We need a small fixed point from which a fitter can push a gearmotor sideways until its pinion meshes with a rack, and then hold that setting while the flange is clamped. The gearmotor stands upright on a flat steel pad, 2.5 mm thick and welded to a 20 mm steel plate that may be tapped. Take the pad's right-hand edge as datum: the flange's edge lies about 40 mm inside it, and the strip between is free. Push horizontally on the flange's edge, 10 mm above the pad, with up to 500 N. The fitter has a hex key and works from above and from the right. Allow about 10 mm of reach beyond your part. Oil mist is present. 200 a year.

The push has to come from a screw, so the part is a block with a thread through it. A 20 x 42 x 25 mm piece of bright S235 bar, sawn and then drilled from two sides, needs no other shaping; blackening is enough in oil mist.

The M6 thread runs through the full 20 mm width, 10 mm above the base, at the height where the flange is to be pushed. A 30 mm set screw then reaches 10 mm past the block and is turned from the free side.

Two counterbored M6 holes stand 11 mm either side of that thread. This leaves 4.7 mm of steel between thread and screw hole, and puts the push midway between the two screws. At some 9 kN of preload each and a friction of 0.15, they hold 2.7 kN, well above 500 N. Their heads sink 1 mm below the top. The screws are 30 mm long: they pass through 6.6 mm holes in the pad and find 9.5 mm of thread in the plate.

The part in CadQuery (millimetres):

```python
"""Adjuster block."""

import cadquery as cq

CLEAR = {3: 3.4, 4: 4.5, 5: 5.5, 6: 6.6, 8: 9, 10: 11, 12: 13.5}  # ISO 273, medium
COUNTERBORE = {4: 8, 6: 11, 8: 15, 10: 18}  # DIN 974
SUNK = {m: m + 1 for m in COUNTERBORE}  # a cap screw's head lies 1 below the face
ADJUSTER_SIZE = (20, 42, 25)
ADJUSTER_PITCH = 11
ADJUSTER_AXIS = 10


def make_adjuster_block():
    """Its set screw pushes the gearmotor's pinion into mesh, toward -x.

    The origin is the middle of the block's base, 20 mm inside the pad's right-hand edge."""
    width, _, height = ADJUSTER_SIZE
    return (
        cq.Workplane("XY")
        .box(*ADJUSTER_SIZE, centered=(True, True, False))
        .faces(">Z")
        .workplane(origin=(0, 0, height))
        .pushPoints([(0, -ADJUSTER_PITCH), (0, ADJUSTER_PITCH)])
        .cboreHole(CLEAR[6], COUNTERBORE[6], SUNK[6])
        .copyWorkplane(cq.Workplane("YZ", origin=(width / 2, 0, ADJUSTER_AXIS)))
        .hole(6)
    )


result = make_adjuster_block()
```
